- Bridges the front gap between a rice hopper and the container below it, and keeps rice from riding round on a stirrer. Removed by hand for daily washing.
- Datum: top of the container's front step, at the foot of the riser behind it, mid-width.
- Step: 188 mm wide, 36 mm deep. Each side has a notch for a catch to pass through, 12.8 mm long and cut in to ±91.3 mm, and in its middle a 3 mm thick lug to catch on, 5.4 mm long, 13.4 mm in front of the datum, its outer face at ±92.3 mm.
- Container: front wall's inner face 26 mm in front.
- Hopper outlet: 140 mm wide outside, front face 24 mm in front, lower edge 11 mm up.
- Stirrer: axis 44 mm behind and 63 mm below, 40 rpm. Paddles reach radius 22 mm. Fingers at 0, ±30 and ±60 mm reach 48 mm and are at most 10 mm wide.
- Warm, sticky rice. 1,000 a year.

Frame, sloping apron, teeth and catches in one washable piece call for moulding. PP releases rice fairly well and bends without cracking.

- **Cap:** 188 × 35 mm and 12 mm high, with 2.5 mm walls, covering the step. Its opening is 148 mm wide, 158 mm over the rear 10 mm, at least 4 mm clear of the hopper on each side, and open to the rear, with a 6 mm collar on the other three sides.
- **Apron:** leads rice down inside the container's front wall and ends 55 mm from the stirrer's axis, 7 mm outside the finger tips.
- **Teeth:** four, 2.4 mm thick at the root and 1.7 mm at the tip, at ±15 and ±45 mm, midway between the fingers. They reach to 28 mm from the axis, so they overlap the fingers by 20 mm and clear the paddles by 6 mm.
- **Tabs:** one on each side, freed by slits, with a window that snaps over the lug. Bending 0.8 mm over 12.6 mm strains them by 1.5 × 2.5 × 0.8 / 12.6² = 1.9%.

Slides in the mould form the windows and slits.

The part in FreeCAD (millimetres):

```python
"""Comb. The brief's datum lies at x = 0, y = -232.6, z = 431; y runs to the rear, z up."""

import math
import FreeCAD as App
import Part
from FreeCAD import Vector

DRAFT = 1
LEAN = math.tan(math.radians(DRAFT))
LEFT, RIGHT = -1, 1
SIDES = (LEFT, RIGHT)
BAY = 140
TUB_WALL = 3
TUB_STEP = (-233, 431)
COMB_HALF, COMB_FRONT, COMB_TOP, COMB_TOOTH_XS = 94, -268.5, 443, (-45, -15, 15, 45)
COMB_WALL = 2.5
COMB_TAB_YS = (-252, -240)
COMB_TAB_END = 421
COMB_LUG_YS = (-249, -243)

XZ = App.Placement(Vector(0, 0, 0), App.Rotation(Vector(1, 0, 0), 90))
YZ = App.Placement(Vector(0, 0, 0), App.Rotation(Vector(1, 1, 1), 120))


def toward(a, b):
    """The direction from a to b, in degrees."""
    return math.degrees(math.atan2(b[1] - a[1], b[0] - a[0]))


def step(point, angle, along, across=0):
    """The point that lies so far along that direction, and so far to the left of it."""
    c, s = math.cos(math.radians(angle)), math.sin(math.radians(angle))
    return point[0] + along * c - across * s, point[1] + along * s + across * c


def turn_at(a, b, c):
    return (toward(b, c) - toward(a, b) + 180) % 360 - 180


def beside(points, distance, closed=False):
    """The line through (a, b) or (a, b, corner radius), moved to its left."""
    moved = []
    for k, p in enumerate(points):
        before, after = points[k - 1], points[(k + 1) % len(points)]
        if not closed and k in (0, len(points) - 1):
            moved.append(step(p, toward(before, p) if k else toward(p, after), 0, distance))
            continue
        turn = turn_at(before, p, after)
        corner = step(p, toward(before, p) + turn / 2, 0, distance / math.cos(math.radians(turn / 2)))
        moved.append((*corner, p[2] - distance * math.copysign(1, turn)) if len(p) > 2 else corner)
    return moved


def inset(points, distance):
    """An anticlockwise outline, moved inward."""
    return beside(points, distance, closed=True)


def outline(points, height):
    """The wire around the corners (a, b) or (a, b, radius), at that height."""
    corners = []
    for k, p in enumerate(points):
        before, after = points[k - 1], points[(k + 1) % len(points)]
        if len(p) > 2 and p[2] > 0:
            way, turn = toward(before, p), turn_at(before, p, after)
            back = p[2] * math.tan(math.radians(abs(turn) / 2))
            bulge = math.copysign(p[2] / math.cos(math.radians(turn / 2)) - p[2], turn)
            corners.append([step(p, way, -back), step(p, way + turn / 2, 0, bulge), step(p, way + turn, back)])
        else:
            corners.append([p[:2]])
    corners = [[Vector(a, b, height) for a, b in corner] for corner in corners]
    edges = []
    for corner, following in zip(corners, corners[1:] + corners[:1]):
        if len(corner) == 3:
            edges.append(Part.Arc(*corner).toShape())
        if corner[-1].distanceToPoint(following[0]) > 1e-6:
            edges.append(Part.makeLine(corner[-1], following[0]))
    return Part.Wire(edges)


def oblong(a0, a1, b0, b1, radius=0):
    return [(*p, radius) if radius else p for p in ((a0, b0), (a1, b0), (a1, b1), (a0, b1))]


def prism(corners, low, high, plane):
    """Extrudes the outline of a list of corners between two heights over the plane."""
    solid = Part.Face(outline(corners, low)).extrude(Vector(0, 0, high - low))
    return solid.transformed(plane.toMatrix())


def tapered(corners, wide, narrow, lean=LEAN):
    """A drafted extrusion that has these corners at the height wide and shrinks toward the height narrow."""
    sections = [outline(corners, wide), outline(inset(corners, abs(narrow - wide) * lean), narrow)]
    return Part.makeLoft(sections, True, True)


COMB_APRON = [(-259, COMB_TOP - 1), (-253.5, 433, 4), (-251, 410, 4), (-236, 397)]
COMB_CAP = oblong(-COMB_HALF, COMB_HALF, COMB_FRONT, TUB_STEP[0] - 0.5, 6)
COMB_TIP, APRON_PLAN = step(COMB_APRON[-1], toward(*COMB_APRON[-2:]), 27), oblong(-66.3, 66.3, -270, -205)


def comb_opening(rear):
    half = [(74, -258.5, 7), (74, -247, 3), (79, -244, 3), (79, rear)]
    return half + [(-p[0], *p[1:]) for p in half[::-1]]


def comb_tab_cuts():
    """The window of a tab, and the slit on each side of it."""
    (front, rear), seat = COMB_TAB_YS, TUB_STEP[1]
    return [oblong(*COMB_LUG_YS, seat - TUB_WALL - 0.15, seat + 0.5), *(oblong(y, y + 1.5, seat - 1, COMB_TOP - COMB_WALL) for y in (front - 1.5, rear))]


def comb_apron():
    apron = prism(COMB_APRON + beside(COMB_APRON, -2.5)[::-1], -BAY, BAY, YZ)
    return apron.common(tapered(APRON_PLAN, 370, COMB_TOP + 1))


def comb_tooth():
    root = step(COMB_APRON[-2], toward(*COMB_APRON[-2:]), 3)
    tooth = prism([root, (root[0] + 0.5, 396), step(COMB_TIP, -92, 2.5), COMB_TIP], -2, 2, YZ)
    return tooth.common(tapered(oblong(-1.2, 1.2, -270, -200), 410, 370, lean=0.6 * LEAN))


rear, seat = TUB_STEP[0] - 0.5, TUB_STEP[1]
tab = [(COMB_HALF, seat), (COMB_HALF - 0.2, COMB_TAB_END), (COMB_HALF - 1.3, COMB_TAB_END), (COMB_HALF - COMB_WALL + 0.07, COMB_TAB_END + 3), (COMB_HALF - COMB_WALL, seat)]

comb = tapered(COMB_CAP, seat, COMB_TOP)
comb = comb.makeFillet(2, [e for e in comb.Edges if e.CenterOfMass.z > COMB_TOP - 0.1])
comb = comb.cut(tapered(inset(COMB_CAP, COMB_WALL), seat - 1, COMB_TOP - COMB_WALL))
comb = comb.fuse(tapered(inset(comb_opening(rear - 3), -2.4), COMB_TOP - 1, COMB_TOP + 6))
comb = comb.cut(tapered(inset(comb_opening(-200), -0.2), COMB_TOP + 7, 370))
for side in SIDES:
    comb = comb.fuse(prism([(side * x, z) for x, z in tab], -COMB_TAB_YS[1], -COMB_TAB_YS[0], XZ))
    for corners in comb_tab_cuts():
        comb = comb.cut(prism(corners, *sorted((side * (COMB_HALF - 4), side * BAY)), YZ))
tooth = comb_tooth()
comb = comb.multiFuse([comb_apron()] + [tooth.translated(Vector(x, 0, 0)) for x in COMB_TOOTH_XS])

result = comb.removeSplitter()
Part.show(result)
```
